In the tip of each fork leg a safety scanner watches the floor ahead. It is 80 × 80 × 95 mm, weighs 0.8 kg and has four M4 threads in its base, 56 mm apart both ways. Measure forward from the leg's end plate and up from the floor. The scanner's axis is 54 mm forward and its base 33 mm up, so that it looks out at 100 mm. The end plate has two M4 nuts, 96 mm apart, 100 mm up. A fixed guard surrounds the space; its front face is 101 mm forward and about 117 mm wide inside. The guard is open below, and at the front from the floor to 115 mm; this front opening runs 22 mm back round both corners. The view needs 85 to 115 mm free, and the rest of the front should be closed against feet and knocks. A fitter works from below and in front.

One folded strip can be shelf, fixing and front guard together. I use 3 mm S355, 112 mm wide, laser cut and bent twice into a U. It slips into the guard from below with the scanner already on it.

The rear flange lies on the end plate and rises to 110 mm, past the two screws at 100. These sit 48 mm out from the middle, beyond the scanner's 40, so a long key reaches them straight through the viewing slot.

The floor has four 4.5 mm holes for the scanner and stands 30 mm above the ground. The front flange lies level with the guard's front face and ends at 85 mm. It closes the front below the view and leaves the scanner 4 mm. At each corner a slot of about 20 mm stays open between flange and guard: too narrow for a foot, but a thin bar could get in there and knock the scanner. So the front as drawn is not closed as it should be. Above its lower bend the flange must become wider, with both ends bent back 20 mm along the guard's sides, level with them. That leaves 2 mm to the guard's edges, and the mount still slips in from below.

Tumbling takes the edges off, and zinc protects a part that lives close to the floor.

The model, in build123d:

```python
"""Scanner mount. Goes into the guard from below, and closes its front up to the viewing slot, through which the screws to the end plate are reached.
y runs forward from the truck's nose, at the far end from the fork tips, and the end plate's face lies at y = 1373; z is the height above the floor."""

import math
from build123d import *

SHEET = 3
CLEAR = {3: 3.4, 4: 4.5, 5: 5.5, 6: 6.6, 8: 9}
SIDES = (1, -1)
SCANNER_PITCH = 56
TIP_Y = 1482
LEG_Y = (245, 1370)
SCANNER_Y = 1427
SCANNER_Z = 33
SCAN_Z = 100
TOE_GAP = 8
TOE_WINDOW = (SCAN_Z - 15, SCAN_Z + 15)
MOUNT_W, MOUNT_SCREW_X = 112, 48


def four(x, y, about=(0, 0)):
    return [(about[0] + i * x, about[1] + j * y) for j in SIDES for i in SIDES]


SCANNER_BOLTS, MOUNT_BOLTS = four(SCANNER_PITCH / 2, SCANNER_PITCH / 2), [(s * MOUNT_SCREW_X, SCAN_Z) for s in SIDES]


def front(y):
    """The x-z plane at y, seen from the nose."""
    return Plane.XZ.offset(-y)


def side(x):
    """The y-z plane at x, seen from the right."""
    return Plane.YZ.offset(x)


def folded(plane, corners, thickness, radius=None):
    """Section of a folded sheet. One face runs through the corners, the metal lies to its left; radius is inside the bends."""
    radius = radius or thickness
    points = [Vector(*p) for p in corners]
    ways = [(b - a).normalized() for a, b in zip(points, points[1:])]
    lefts = [Vector(-w.Y, w.X) for w in ways]
    edges, ends = [], []
    for depth in (0, thickness):
        start = here = points[0] + lefts[0] * depth
        for k, corner in enumerate(points[1:-1]):
            turn = math.atan2(ways[k].cross(ways[k + 1]).Z, ways[k].dot(ways[k + 1]))
            reach = radius + thickness if turn > 0 else -radius
            centre = corner - ways[k] * (reach * math.tan(turn / 2)) + lefts[k] * reach
            arc = [centre - n * (reach - depth) for n in (lefts[k], (lefts[k] + lefts[k + 1]).normalized(), lefts[k + 1])]
            edges += [Edge.make_line(here, arc[0]), Edge.make_three_point_arc(*arc)]
            here = arc[2]
        end = points[-1] + lefts[-1] * depth
        edges.append(Edge.make_line(here, end))
        ends.append((start, end))
    edges += [Edge.make_line(a, b) for a, b in zip(*ends)]
    with BuildSketch(plane) as section:
        add(Face(Wire(edges)))
    return section.sketch


def discs(plane, points, diameter):
    with BuildSketch(plane) as shape:
        with Locations(*points):
            Circle(diameter / 2)
    return shape.sketch


def cut(sketch, depth):
    """Sinks the sketch into the piece, against its plane's normal."""
    extrude(sketch, amount=-depth, mode=Mode.SUBTRACT)


def holes(plane, points, diameter, depth):
    cut(discs(plane, points, diameter), depth)


face, under, tip = LEG_Y[1] + SHEET, SCANNER_Z - SHEET, TIP_Y - TOE_GAP
with BuildPart() as mount:
    extrude(folded(side(0), [(face, SCAN_Z + 10), (face, under), (tip, under), (tip, TOE_WINDOW[0])], SHEET), amount=MOUNT_W / 2, both=True)
    holes(front(face), MOUNT_BOLTS, CLEAR[4], SHEET)
    holes(Plane((0, SCANNER_Y, SCANNER_Z)), SCANNER_BOLTS, CLEAR[4], SHEET)

result = mount.part
```
